- Carries the electronics of a small camera drone, level between two side frames. 2,000 a year.
- Datum: x forward from the wing's leading edge, y to the left from the centre line.
- Side frames: inner faces at y = ±52, 3 mm thick, with level slots 14.3 x 3.3 mm at x = -100 and 22.
- Power board, 76 x 72 mm, centred at (-76, 0), on M2 posts at 68 x 64 mm.
- Flight controller, 23 x 43 mm, centred at (-2, 24), on M2 posts at 17.8 x 31.8 mm.
- USB board on M2 posts at (-2, -46) and (-2, -36).
- Posts are 4 mm across flats and screwed from below.
- Boards weigh under 0.1 kg together: 3 N in a 3 g turn.
- Room along x: -155 to 80. Every gram counts.

With 3 N to carry, position and weight decide this plate. I cut it by laser from 3 mm birch plywood, the thickness that the frames' slots take. Ten screw holes then come out in true position with the outline.

It runs from x = -120 to 35, which takes in all posts and slots, and fills the 104 mm between the frames. Four tabs, two to a side, reach through the slots and also hold the frames square.

Under the boards the wood does nothing, so it goes. A 54 x 80 mm window lies below the power board and a 56 x 30 mm one beside the flight controller: 6,000 mm² in all, or about 12 g. The large window leaves 7 mm from its edge to the centres of the power board's posts, enough for their screw heads. Corners have 8 mm radii so that the remaining strips do not split there. The holes are 2.4 mm, a free fit for M2.

CAD program (OpenSCAD, mm):

```openscad
// Tray.

$fn = 96;

PORT_X = -2;
WING_ROOT = 58;
PLY = 3;
FRAME_Y = WING_ROOT - PLY;
FRAME_HALF = FRAME_Y - PLY;
TAB = 14;
TRAY = [-120, 35];
TRAY_TABS = [-100, 22];
CONTROLLER_AT = [PORT_X, 24];
CONTROLLER_HOLES = [17.8, 31.8];
USB_HOLES = [-46, -36];
BOARD_AT = [-76, 0];
BOARD_HOLES = [68, 64];
eps = 0.01;

function corners(at, size) =
    [for (c = [[-1, -1], [1, -1], [1, 1], [-1, 1]])
        [at.x + c.x * size.x / 2, at.y + c.y * size.y / 2]];

BOARD_POSTS = concat(
    corners(CONTROLLER_AT, CONTROLLER_HOLES),
    corners(BOARD_AT, BOARD_HOLES),
    [for (y = USB_HOLES) [PORT_X, y]]
);

// Plan view of a plate between the side frames, with its tabs.
module panel(span, tabs) {
    translate([span[0], -FRAME_HALF])
        square([span[1] - span[0], 2 * FRAME_HALF]);
    for (x = tabs)
        translate([x, 0])
            square([TAB, 2 * FRAME_Y], center = true);
}

module rounded_rectangle(length, width, r) {
    offset(r = r)
        square([length - 2 * r, width - 2 * r], center = true);
}

module tray() {
    difference() {
        linear_extrude(height = PLY)
            panel(TRAY, TRAY_TABS);

        translate([0, 0, -eps])
            linear_extrude(height = PLY + 2 * eps) {
                for (p = BOARD_POSTS)
                    translate(p)
                        circle(r = 1.2);
                translate(BOARD_AT)
                    rounded_rectangle(BOARD_HOLES[0] - 14, 80, 8);
                translate([PORT_X, -14])
                    rounded_rectangle(56, 30, 8);
            }
    }
}

tray();
```
